Two hand-turned fasteners hold a 13 kg battery down in a drone. You are designing that fastener.

Datum: its pivot axis, on the top of a plastic boss with an M4 threaded insert; minus x points to the battery.

- The battery's lid has an ear ending at x = -10 mm, with its top 11.6 mm above the datum. The lid's wall stands at x = -21 mm.
- Closed, the fastener covers the ear. A quarter turn must let the battery rise straight past it.
- Upward load: 80 N each, from a net pull of 1.25 times the battery's weight.
- An M4 × 25 screw with a wave spring, 9 mm across and pressing with 40 N, holds it to the boss and gives friction.
- Gloved fingers, no tools, farm chemicals.
- 80,000 a year.

A turn button on a pillar meets this with one moving piece. The pillar is 12 mm high, so the bar passes 0.4 mm above the ear and does not bind on it.

The bar reaches 18 mm toward the battery and covers 8 mm of the ear, while staying clear of the lid's wall. It is 14 mm wide: turned by 90° its side stands 7 mm from the pivot, 3 mm clear of the ear.

The ear pushes about 14 mm from the pivot. At the pillar's edge that gives 80 N × 8.8 mm = 0.7 N m on a section 14 × 3.5 mm, or 25 MPa. Glass-filled PA6 carries this and slides on the boss without grease.

A rib 7.5 mm high on the long end is the finger grip and shows which way the bar points. The screw's hole runs through bar and pillar. All faces draw along the pivot, so the mould has no slides.

CAD program (CadQuery, mm):

```python
"""Battery latch."""

import math
import cadquery as cq

HEAD_SEAM = 12


def tan(angle):
    return math.tan(math.radians(angle))


def peg(z, d, length, draft):
    """A round boss or pocket going down from z, d across where it starts, narrowing by its draft."""
    end = d / 2 - length * tan(draft)
    return (
        cq.Workplane("XZ")
        .polyline([(0, z), (d / 2, z), (end, z - length), (0, z - length)])
        .close()
        .revolve(360, (0, 0), (0, 1))
    )


def make_battery_latch():
    """A turn button on a pillar; its bar swings over the battery's ear."""
    shrink = 3.5 * tan(3)
    foot = cq.Sketch().rect(30, 14).vertices().fillet(5)
    top = cq.Sketch().rect(30 - 2 * shrink, 14 - 2 * shrink).vertices().fillet(5 - shrink)
    head = (
        cq.Workplane("XY", origin=(-3, 0, HEAD_SEAM))
        .placeSketch(foot, top.moved(cq.Location(cq.Vector(0, 0, 3.5))))
        .loft(ruled=True)
    )

    shrink = 7.5 * tan(2)
    grip = (
        cq.Workplane("XY", origin=(-11, 0, HEAD_SEAM + 3.5))
        .rect(10, 2.4)
        .workplane(offset=7.5)
        .rect(10 - 2 * shrink, 2.4 - 2 * shrink)
        .loft(ruled=True)
    )

    return (
        head
        .union(peg(HEAD_SEAM, 10.4, HEAD_SEAM, 1))
        .union(grip)
        .cut(peg(HEAD_SEAM + 3.5, 4.3, 16, -0.6))
    )


result = make_battery_latch()
```
